Please design the rear wall of a water tank for a waterjet cutting machine. Heights are from the tank floor, sideways positions from the middle, seen from the front.
- The side walls are 5 mm thick, 821 high, with inner faces at ±2,320. This wall closes their rear ends and is welded to them and to the floor.
- Outside, a stiffening rib covers heights 254 to 354 over the full length. Inside, an air hood joins at 644 and a sludge duct at 110. The hood reaches down to 200, and its air presses on the wall with up to 5.3 kPa.
- Three pipes, 60.3 x 3, join the outer face: drain at 2,000 left, height 164; sludge at 1,700 left, height 54; overflow at 1,700 left, height 764.
- An M16 air fitting goes through at 1,700 right, height 604.

Water with garnet stands up to the overflow. We need 20 a year.

The wall holds wet garnet for years, so it is 304 sheet, laser-cut and folded once.

Water pressure hardly loads it. The rib has nothing behind it over 4.6 m and gives way with the sheet at mid-length, so I count the whole 534 mm between duct and hood as one free strip. The hood's air presses on it with 5.3 kPa, so the moment is about 190 Nm per metre and the stress in 5 mm sheet 45 MPa, against a yield of 210 MPa. I keep 5 mm to match the side walls at the corner welds.

The length is 4,650 mm, which covers the ends of both side walls. The top edge would otherwise be free over its whole length, so it turns outward in a 75 mm flange. That leaves the inside clear.

The pipe holes are 54.3 mm, the bore of the pipes. Each pipe then butts on the outer face and is welded round without a step in the flow. The air fitting has a 16.3 mm hole.

CAD program (FreeCAD, mm):

```python
"""Rear wall. x points out of the tank from the wall's inner face, y up from the tank floor, z to the right from the middle."""

import math

import FreeCAD as App
import Part
from FreeCAD import Vector

BEND_RADIUS = {2: 2, 3: 4, 4: 5, 5: 7, 6: 9, 8: 12}  # inside, by thickness
THICK_SKIN = 3
PANEL_HOLE = 16.3
RIM = 960
BASE_TOP = 130
TANK_HALF = 2320
WALL_T = 5
FLOOR_T = 6
FLOOR_TOP = BASE_TOP + FLOOR_T
WALL_TOP = RIM - THICK_SKIN
WALL_FLANGE = 75
PIPE = 60.3
PIPE_WALL = 3
DRAIN, SLUDGE, OVERFLOW, AIR_INLET = (-2000, 300), (-1700, 190), (-1700, 900), (1700, 740)  # sideways from the middle, and height from the ground, which is FLOOR_TOP under the tank floor; the drain lies over the garnet


def bent(width, height, t, z):
    """The section of a sheet that stands on the tank floor and bends outwards at its top, with its bend radii."""
    inner = BEND_RADIUS[t]
    outer = inner + t
    cx, cy = outer, height - outer
    k = math.sqrt(0.5)
    a = Vector(0, 0, z)
    b = Vector(t, 0, z)
    c = Vector(t, cy, z)
    d = Vector(cx, height - t, z)
    e = Vector(width, height - t, z)
    f = Vector(width, height, z)
    g = Vector(cx, height, z)
    h = Vector(0, cy, z)
    edges = [
        Part.LineSegment(a, b).toShape(),
        Part.LineSegment(b, c).toShape(),
        Part.Arc(c, Vector(cx - inner * k, cy + inner * k, z), d).toShape(),
        Part.LineSegment(d, e).toShape(),
        Part.LineSegment(e, f).toShape(),
        Part.LineSegment(f, g).toShape(),
        Part.Arc(g, Vector(cx - outer * k, cy + outer * k, z), h).toShape(),
        Part.LineSegment(h, a).toShape(),
    ]
    return Part.Face(Part.Wire(edges))


half = TANK_HALF + WALL_T
wall = bent(WALL_FLANGE, WALL_TOP - FLOOR_TOP, WALL_T, -half).extrude(Vector(0, 0, 2 * half))

for (x, z), d in (*((pipe, PIPE - 2 * PIPE_WALL) for pipe in (DRAIN, SLUDGE, OVERFLOW)), (AIR_INLET, PANEL_HOLE)):
    wall = wall.cut(Part.makeCylinder(d / 2, WALL_T, Vector(0, z - FLOOR_TOP, x), Vector(1, 0, 0)))

result = wall
Part.show(result)
```
